On a powered exoskeleton, a hard plastic electronics housing sits behind the wearer's lower back, and its front face needs a soft cover where the back may touch it. Heights count from the axis of the front cross tube: the flat face is 68 mm wide with 3 mm rounded side edges, its top edge lies at 107 mm with a 4 mm radius, and a metal strap bracket standing in front of the face reaches up to 49.4 mm. The wearer leans on it through work clothes, sweats and moves all shift; 200 are needed a year.

The pad only has to soften a flat face, so it is a plain rectangle laser-cut from EVA foam faced with mesh. The mesh takes the rubbing of clothes.

It is 62 mm wide: 68 less the two 3 mm rounded edges, so the whole back lies on flat plastic and no border lifts. For the same reason the top stops at 103 mm, where the 4 mm edge radius begins. The bottom starts at 50 mm, just clear of the strap bracket. That makes it 53 mm high.

The foam is 5 mm thick. Corners of 3 mm radius peel less readily than sharp ones. There are no holes or steps.

CAD program (FreeCAD, mm):

```python
"""Block pad."""

import FreeCAD as App
import Part
from FreeCAD import Vector

BLOCK_PAD = ((50, 103), 62, 5)


def span(xs, ys, z0, z1, r):
    box = Part.makeBox(xs[1] - xs[0], ys[1] - ys[0], z1 - z0, Vector(xs[0], ys[0], z0))
    corners = [
        e
        for e in box.Edges
        if e.BoundBox.ZLength > (z1 - z0) / 2
    ]
    return box.makeFillet(r, corners)


def about(width):
    return -width / 2, width / 2


result = span(about(BLOCK_PAD[1]), BLOCK_PAD[0], 0, BLOCK_PAD[2], 3)
Part.show(result)
```
